- Sheet for the two toothed rotor cores of a hybrid stepper motor, 200 steps a turn with two phases (four steps a tooth).
- Each core is 13 mm long. A ring magnet, 32.5 mm outside and 12.2 mm inside, lies between them. The last sheet of each core, on the magnet's side, is a separate piece with four 2 mm holes right through and no pegs.
- The cores must stand half a tooth pitch apart on the shaft; no fixture is wanted.
- Stator bore 35 mm, air gap 0.06 mm, stator teeth at 7 degrees.
- Shaft seat: knurled and ground to 10.18 mm over the crests, with one flat 4.44 ±0.02 mm from the axis that runs under both cores and on along the 10 mm body at each end. The core slides over this body first, then is pressed on. Over the first 2 mm the flat ramps from 4.24 to 4.44 mm from the axis.
- For 1 mm beside the magnet the seat is relieved to 9.78 mm, so the sheets there get no grip from the shaft.
- Holding torque 1.26 N m over both cores.
- 10 million a year.

Four steps a tooth and 200 steps a turn make 50 teeth, 7.2 degrees apart. The gaps are 1.3 mm wide with round roots, 0.9 mm deep, and leave tooth tips of about 0.9 mm.

The half pitch comes from the hole. Its flat sits a quarter pitch off the nearest gap. Turn one core over and the quarter falls on the other side, so the two cores differ by 3.6 degrees on the same shaft flat. One die therefore serves both.

The D-hole is 10.1 mm with its flat 4.40 mm from the axis. It enters the 10 mm body freely. Past the ramp only 0.01 mm is left between flat and round (9.45 mm in the hole, 9.44 mm on the body), which turns the core into line before the seat grips it. It is tight on the seat, on the round and normally on the flat.

The sheets are stamped from 0.5 mm M400-50A electrical steel in a progressive die. Four half-sheared pegs at 11 mm radius, 2.02 mm in 2 mm pits, lock each sheet to the next. They also carry the sheets that lie over the relief. The end sheet's holes take the last pegs, which would otherwise stand 0.25 mm out against the magnet. The outside is ground on the shaft to 34.88 mm, which gives the air gap. A sheet stamped to that size would leave the wheel nothing to take off, so the die stamps it to 35.1 mm, 0.11 mm more a side. The gaps are 1.01 mm deep as stamped, 0.9 mm once ground. The end sheet is ground along with the others, and its designer is asked to stamp it to 35.1 mm too.

The part in CadQuery (millimetres):

```python
"""Rotor lamination."""

import math
import cadquery as cq

SHEET = 0.5
BORE = 35
AIR_GAP = 0.06
TOOTH_GAP, TOOTH_DEPTH = 1.3, 0.9
ROTOR_D = BORE - 2 * AIR_GAP  # once ground on the shaft; the gaps' depth counts from here
GRIND_STOCK = 0.11  # a side, stamped on for the wheel to take off
ROTOR_TEETH = 50  # 50 teeth x 4 steps = 200 steps of 1.8 degrees
ROTOR_HOLE, ROTOR_FLAT = 10.1, 4.4  # a D-hole, its flat measured from the axis
TOOTH_LEAD = 0.25  # pitches from the flat's normal to the next gap: a core that is turned over stands half a pitch from its twin
LOCK_D, LOCK_H, LOCK_TIGHT = 2, 0.25, 0.02  # half-sheared pegs that interlock the sheets
ROTOR_LOCK_R = 11


def polar(radius, angle):
    return radius * math.cos(math.radians(angle)), radius * math.sin(math.radians(angle))


ROTOR_LOCKS = [polar(ROTOR_LOCK_R, a) for a in range(0, 360, 90)]
ROTOR_GAP_ROOT = ROTOR_D / 2 - TOOTH_DEPTH + TOOTH_GAP / 2

flat_half = math.sqrt((ROTOR_HOLE / 2) ** 2 - ROTOR_FLAT**2)

sheet = (
    cq.Workplane("XY")
    .circle(ROTOR_D / 2 + GRIND_STOCK)
    .extrude(SHEET)
    # gaps between the teeth
    .polarArray(ROTOR_GAP_ROOT + 1, TOOTH_LEAD * 360 / ROTOR_TEETH - 90, 360, ROTOR_TEETH)
    .slot2D(2 + TOOTH_GAP, TOOTH_GAP)
    .cutBlind(SHEET)
)

# D-hole
d_hole = (
    cq.Workplane("XY")
    .moveTo(-flat_half, -ROTOR_FLAT)
    .threePointArc((0, ROTOR_HOLE / 2), (flat_half, -ROTOR_FLAT))
    .close()
    .extrude(SHEET)
)


def discs(places, diameter, height=0):
    return (
        cq.Workplane("XY", origin=(0, 0, height))
        .pushPoints(places)
        .circle(diameter / 2)
        .extrude(LOCK_H)
    )


result = (
    sheet.cut(d_hole)
    .cut(discs(ROTOR_LOCKS, LOCK_D))  # pits
    .union(discs(ROTOR_LOCKS, LOCK_D + LOCK_TIGHT, SHEET))  # pegs
)
```
